When a travelling gantry hits its end buffer, one end of its truck tries to lift. This part catches under the toothed rack beside the rail.

Positions are from the rail's top centre line: y across, z up.

- Rack: y -20 to -44, underside at z -34. The basin's rim lies below it at z -40.
- The part fastens to the end face of a cross bar with two M5 threads at y -53 and -68, z 9.
- It sits in an opening from y -45.5 to -76.5, up to z 18.5. A flat cover closes the opening 8 mm in front of the bar's face.
- A stop's foot on the rim reaches to y -30 and must be passed.
- Lifting load 600 N; no contact in normal travel.
- Spray and foam crumbs. Three a year.

There are only 6 mm between rack and rim, so the finger decides the material. It is 4 mm high, with 1 mm free above and below, and ends at y -34: 10 mm under the rack and 4 mm short of the stop's foot.

The rack's push acts about 7 mm from the finger's root. With 8 mm of thickness the stress is 600 x 7 / (8 x 4² / 6) = 197 N/mm². S235 would have little left; C45 yields at about 340. The part is laser-cut from 8 mm plate, drilled and blackened.

The shank is 30 mm wide at the screws and tapers toward the finger. The inner corner keeps a 1 mm radius. The two M5 holes are countersunk, because the cover lies flat against this face.

The part in build123d (millimetres):

```python
"""Hook."""

from math import hypot
from build123d import *

UP = (0, 0, 1)
LEFT = (-1, 0, 0)
RIGHT = (1, 0, 0)
FAR = (0, 1, 0)
CLEAR = {3: 3.4, 4: 4.5, 5: 5.5, 6: 6.6, 8: 9, 10: 11}
SINK = 2.24  # ISO 10642 head, in diameters
RAIL_W = 40
X_RACK_GAP = 6
BULKHEAD_T = 8
BAR_T = 12
BAR_Z = 3
HOOK_Y, HOOK_W, HOOK_REACH, HOOK_FINGER, HOOK_GAP, HOOK_TOP, HOOK_SCREWS = -46, 30, 12, 4, 1, 18, (-53, -68)  # it passes beside the X stop's foot


def at(x=0, y=0, z=0, way=UP):
    """A place whose z axis points that way: a screw's head, or a hole's mouth, looks along it."""
    return Location(Plane((x, y, z), x_dir=FAR if way in (LEFT, RIGHT) else RIGHT, z_dir=way))


def outline(points, plane=Plane.XY):
    """A face through points (u, v), or (u, v, r) where the corner is rounded."""
    face = Face(Wire.make_polygon([p[:2] for p in points]))
    for u, v, r in (p for p in points if len(p) == 3):
        face = face.fillet_2d(r, [min(face.vertices(), key=lambda c: hypot(c.X - u, c.Y - v))])
    return plane * (face if face.normal_at().Z > 0 else -face)


def cut(places, profile):
    with Locations(*[p if isinstance(p, Location) else at(*p) for p in places]):
        add(Solid.revolve(outline([(0, 0), *profile], Plane.XZ), 360, Axis.Z), mode=Mode.SUBTRACT)


def countersink(places, m, depth):
    cut(places, [(SINK * m / 2, 0), (CLEAR[m] / 2, (CLEAR[m] - SINK * m) / 2), (CLEAR[m] / 2, -depth), (0, -depth)])


top = X_RACK_GAP - RAIL_W - HOOK_GAP
with BuildPart() as p:
    reach, back = HOOK_Y + HOOK_REACH, HOOK_Y - HOOK_W
    extrude(outline([(HOOK_Y, HOOK_TOP), (back, HOOK_TOP), (back, 0), (HOOK_Y - 12, top - HOOK_FINGER, 3), (reach, top - HOOK_FINGER), (reach, top), (HOOK_Y, top, 1)], Plane.YZ), BULKHEAD_T / 2, both=True)
    countersink([at(BULKHEAD_T / 2, y, BAR_Z + BAR_T / 2, RIGHT) for y in HOOK_SCREWS], 5, BULKHEAD_T)

result = p.part
```
